A robot lifts cartons of up to 20 kg by vacuum, at 3 m/s², and needs a seal between its suction plate and the carton's uneven top. The tops are at least 320 mm wide and 410 mm long; the smallest is 320 x 420 mm. Measured from the plate's centre, 48 air holes of 1 mm lie in 6 columns 40 mm apart and 8 rows 46 mm apart. Screw heads 2.2 mm high round the plate's rim leave a flat field of 250 x 380 mm and must not touch the carton. A sensor 12 mm in diameter stands 5 mm out of the plate at x = 80, y = 92 mm and must see the carton from at least 1 mm. The vacuum is 35 kPa. The seal wears and is replaced; new cells alone need 150 a year.

The lift takes 20 x 12.8 = 256 N. I give each air hole its own cell, so a flap or tape edge opens only a few of them. Cells of 28 mm diameter hold 48 x 616 mm² x 0.035 MPa = 1,030 N, four times the load.

The foam between the cells does the sealing: 12 mm across, 18 mm along and at least 9 mm at the edges. A 14 mm hole frees the sensor and keeps 9 mm of foam to the nearest cells.

The pad is 246 x 376 mm with 8 mm corners, which keeps it inside the screw heads and wholly on the smallest carton. It is 12 mm thick. That stands well above the heads, follows uneven card, and leaves the sensor 7 mm from the carton before the foam is squeezed.

A steel-rule die cuts outline and all 49 holes in one stroke, without charring the foam. The pad is glued to the plate.

CAD program (FreeCAD, mm):

```python
"""Foam pad."""

import FreeCAD as App
import Part
from FreeCAD import Vector

GRIP_W = 270
GRIP_L = 400
GRIP_R = 8
GRIP_RIM = 12
FOAM_T = 12
SUCTION_PITCH = (40, 46)
SUCTION_GRID = (6, 8)
FOAM_CELL = 28
DROP_AT = (80, 92)

SUCTION_HOLES = [
    ((i - (SUCTION_GRID[0] - 1) / 2) * SUCTION_PITCH[0], (j - (SUCTION_GRID[1] - 1) / 2) * SUCTION_PITCH[1])
    for i in range(SUCTION_GRID[0])
    for j in range(SUCTION_GRID[1])
]
FOAM = (GRIP_W - 2 * GRIP_RIM, GRIP_L - 2 * GRIP_RIM)
FOAM_HOLES = [(x, y, FOAM_CELL) for x, y in SUCTION_HOLES] + [(*DROP_AT, 14)]


def foam_pad_blank():
    w, h = FOAM
    pad = Part.makeBox(w, h, FOAM_T, Vector(-w / 2, -h / 2, 0))
    corners = [e for e in pad.Edges if e.BoundBox.ZLength > FOAM_T / 2]
    pad = pad.makeFillet(GRIP_R, corners)
    holes = [Part.makeCylinder(d / 2, FOAM_T + 2, Vector(x, y, -1)) for x, y, d in FOAM_HOLES]
    return pad.cut(holes)


result = foam_pad_blank()
Part.show(result)
```
